Technicians free a power module by lifting a steel spring tongue with a finger or thumb. Bare, its edges are sharp and hard to find. Give it a grip.

The tongue is hardened stainless, 0.8 mm thick. It is 9 mm wide from its end, 23 mm in front of the module's face, to 13.3 mm, and 16 mm wide from there back to a step at 9.6 mm. A 3 mm hole goes through it 17.15 mm in front of the face. The lift is about 7 N in use; allow 30 N for a rough hand.

A mains plug may sit 3 mm above the tongue's underside, so stay below that. Nothing limits the space underneath. The grip must never come off, and must be flame retardant, since it sits beside a mains inlet in air of up to 60 °C. 20,000 a year.

Glue or a clip could let go of a smooth steel strip, so I mould the cap straight over it, in PC-ABS V0. The plastic fills the 3 mm hole and forms a 7 mm² key; 30 N across it would be about 4 MPa. It also wraps the 9 mm tongue with 5 mm on each side.

The cap is 19 mm wide and 13.2 mm long. It rises 2.6 mm above the tongue's underside, which stays below the plug, and reaches 2 mm beneath it. The lower front edge is cut to a slope, so that a fingertip finds its way under and lifts.

The mould is a plain two-plate one that shuts on the tongue. It parts at the tongue's underside, and both halves have 2° of draft. The top edges are rounded by 0.4 mm. At the rear the cap ends on the tongue's wider part.

A cap only as wide and long as the steel, 16 mm by 11.7 mm, would leave sharp edges bare: the tongue's end would lie flush with the cap's front, where the finger goes, and the wider part's edges flush with its sides. So the cap reaches 1.5 mm past the steel at the front and on each side, and closes over the tongue's end. Behind the cap, the last 1.7 mm of steel before the step stays bare, but its edges lie 1.5 mm inside the cap's sides.

The part in OpenSCAD (millimetres):

```openscad
/*
Thumb cap. Moulded over the leaf's tongue.

The module's face is y = 0, with the front towards -Y; the tongue's underside is z = 7.13.
*/

$fn = 96;

T = 0.91;
CASE_T = 0.76;
PLAY = 0.3;
LOW = T + PLAY;
WALL_TOP = LOW + 2 * CASE_T;
LEAF_T = 0.8;
LEAF_RISE = 4.4;
LEAF_W = 16;
TONGUE_W = 9;
TONGUE_END = -23;
KEY_Y = -17.15;
COVER = 1.5;  // the cap's reach past the sharp steel, at the front and on each side
CAP_Y = [TONGUE_END - COVER, -11.3];
CAP_Z = [5.1, 9.7];
CAP_W = LEAF_W + 2 * COVER;
CORNER_R = 1;
TOP_R = 0.4;
DRAFT = 2;  // degrees, both ways from the parting plane

parting = WALL_TOP + LEAF_RISE;
eps = 0.01;

// radius of a drafted corner at height z
function corner_r(z) = CORNER_R - abs(z - parting) * tan(DRAFT);

// one upright corner of the cap, with the rounded top edge
module corner() {
    round_z = CAP_Z[1] - TOP_R;
    round_x = corner_r(round_z) - TOP_R / cos(DRAFT);
    steps = 24;

    rotate_extrude()
        polygon(concat(
            [[0, CAP_Z[0]], [corner_r(CAP_Z[0]), CAP_Z[0]], [CORNER_R, parting]],
            [for (i = [0 : steps])
                let (a = DRAFT + (90 - DRAFT) * i / steps)
                [round_x + TOP_R * cos(a), round_z + TOP_R * sin(a)]],
            [[0, CAP_Z[1]]]
        ));
}

module cap() {
    hull()
        for (x = [-CAP_W / 2 + CORNER_R, CAP_W / 2 - CORNER_R],
             y = [CAP_Y[0] + CORNER_R, CAP_Y[1] - CORNER_R])
            translate([x, y, 0])
                corner();
}

// slope for the finger
module slope() {
    rotate([90, 0, 90])
        linear_extrude(2 * CAP_W, center = true)
            polygon([
                [CAP_Y[0], parting - 0.9],
                [CAP_Y[0], CAP_Z[0] - eps],
                [CAP_Y[0] + 4, CAP_Z[0] - eps],
                [CAP_Y[0] + 4, CAP_Z[0]]
            ]);
}

// the leaf's tongue, which ends inside the cap and widens 2 mm before the cap's rear
module tongue() {
    translate([0, 0, parting])
        linear_extrude(LEAF_T)
            difference() {
                union() {
                    translate([-TONGUE_W / 2, TONGUE_END])
                        square([TONGUE_W, CAP_Y[1] - TONGUE_END]);
                    translate([0, CAP_Y[1]])
                        square([LEAF_W, 2 * 2], center = true);
                }
                translate([0, KEY_Y])
                    circle(d = 3);  // keys the cap
            }
}

difference() {
    cap();
    slope();
    tongue();
}
```
